- A winch's clutch is moved by a flat yoke on a shifter rod. This part guides the yoke on the rod, and lets the rod turn 90° in it.
- z=0 is the yoke's face toward the drum; z points away from the drum.
- Yoke: 6 mm steel plate with a Ø14 hole. Its fingers push the clutch 60 mm from the rod's axis, and should lag by no more than 0.3 mm through tilting.
- Rod: journal Ø9.94, from a Ø13.9 shoulder at z=6.3 to a tip at z=−14. A 1 mm clip, Ø16, sits on it from z=−12.
- Drum flange, turning, at z=−15.7.
- A spring presses the yoke toward the clip with 31 to 53 N; the driver's pull can reach 95 N.
- Greased now and then, damp. 1,000 a year.

The yoke is pushed 60 mm off the rod's axis, so it tries to tilt, and a 6 mm plate alone would give it a poor bearing. The hub makes the bearing 17 mm long. With 0.06 mm of play, the fingers lag by at most 0.06 × 60/17 = 0.2 mm. Pressing the hub in closes its bore within the plate by about 0.03 mm, which still leaves the rod about 0.03 mm there to turn in.

It is turned from brass C360, which cuts quickly and runs on the steel rod with little grease. One end is 14.04 mm in diameter and is pressed into the plate's hole. A chamfer starts it straight. The Ø20 body behind it gives a shoulder that seats on the plate, so the driver's pull, which comes through the clip, pushes the hub into the yoke and not out of it.

The body is 11 mm long and ends at the clip. Clip and rod tip then still pass 1.7 mm clear of the drum.

The part in CadQuery (millimetres):

```python
"""Yoke hub."""

import cadquery as cq

YOKE_T = 6
YOKE_HUB_D, YOKE_HUB_L, YOKE_HUB_BORE, YOKE_HUB_SEAT, YOKE_HUB_FIT = 20, 11, 10, 14, 0.04


def yoke_hub_outside():
    """The (radius, z) points from the end that is pressed into the yoke; the shoulder is z = 0."""
    r = (YOKE_HUB_SEAT + YOKE_HUB_FIT) / 2
    return [(r - 0.3, YOKE_T), (r, YOKE_T - 0.6), (r, 0), (YOKE_HUB_D / 2, 0)]


hub = (
    cq.Workplane("XZ")
    .polyline([(YOKE_HUB_BORE / 2, YOKE_T), *yoke_hub_outside(), (YOKE_HUB_D / 2, -YOKE_HUB_L), (YOKE_HUB_BORE / 2, -YOKE_HUB_L)])
    .close()
    .revolve(360, (0, 0, 0), (0, 1, 0))
)

result = hub
```
